- Carries the printed chart of drill sizes, speeds and feeds on the front of a drilling machine.
- It sits on the flat, powder-coated front of a steel door. Datum: the middle of the door's face, x to the right, y up.
- Free field on the door: x from -330 to 200, y from 40 to 230. Below and to the right are a latch knob and the hand that turns it.
- The chart has about ten rows and eight columns, in letters 4 mm high.
- It is wiped with oily rags and splashed with coolant; hands brush past its edges.
- No load but its own weight.
- Yearly need: 40.

Ten rows of 4 mm letters read well at a pitch of about 11 mm, and eight columns at about 23 mm. That gives a plate of 185 x 110 mm, which fits the free field with room to spare.

It is 1 mm aluminium 5052, laser-cut, then painted as a ground for the print. The alloy does not rust where coolant creeps under a scratch in the paint. A plate this size weighs 55 g, about 0.5 N on 200 cm² of adhesive, so it is glued and the door needs no holes.

Bare laser-cut corners would catch rags and fingers. The corners are therefore rounded to 4 mm and the edges brushed to 0.3 mm on both faces before painting.

The model, in build123d:

```python
"""Chart plate, built about its own middle, with its back on z = 0.

CHART_X and CHART_Z are its edges as counted from the machine's datum, the column's axis at the floor.
From the middle of the door's face, the plate's middle lies at x = -37.5, y = 139.
"""

import math
from build123d import *

BRUSHED_EDGE = 0.3  # what the deburring brush takes off the cut edges of a cover
LABEL_T = 1
SHEET = 2
CHART_X, CHART_Z = (-85, 100), (385, 495)


def about(width, middle=0):
    return middle - width / 2, middle + width / 2


def extent(span):
    return span[1] - span[0]


def block(xs, ys, zs, mode=Mode.ADD, r=0, along=Axis.Z):
    """A box between the given sizes, its edges along one axis rounded."""
    (x0, x1), (y0, y1), (z0, z1) = sorted(xs), sorted(ys), sorted(zs)
    box = Solid.make_box(x1 - x0, y1 - y0, z1 - z0, Plane((x0, y0, z0)))
    add(box.fillet(r, box.edges().filter_by(along)) if r else box, mode=mode)


def brush(sheet, thick=SHEET):
    """Breaks the cut edges along both faces of a sheet."""
    cut = [face for face in sheet.faces() if math.isclose(min(edge.length for edge in face.edges()), thick, abs_tol=0.001)]
    chamfer([edge for face in cut for edge in face.edges() if edge.length > thick + 0.001], BRUSHED_EDGE)


brushed = True

with BuildPart() as plate:
    block(about(extent(CHART_X)), about(extent(CHART_Z)), (0, LABEL_T), r=4)
    if brushed:
        brush(plate, LABEL_T)

result = plate.part
```
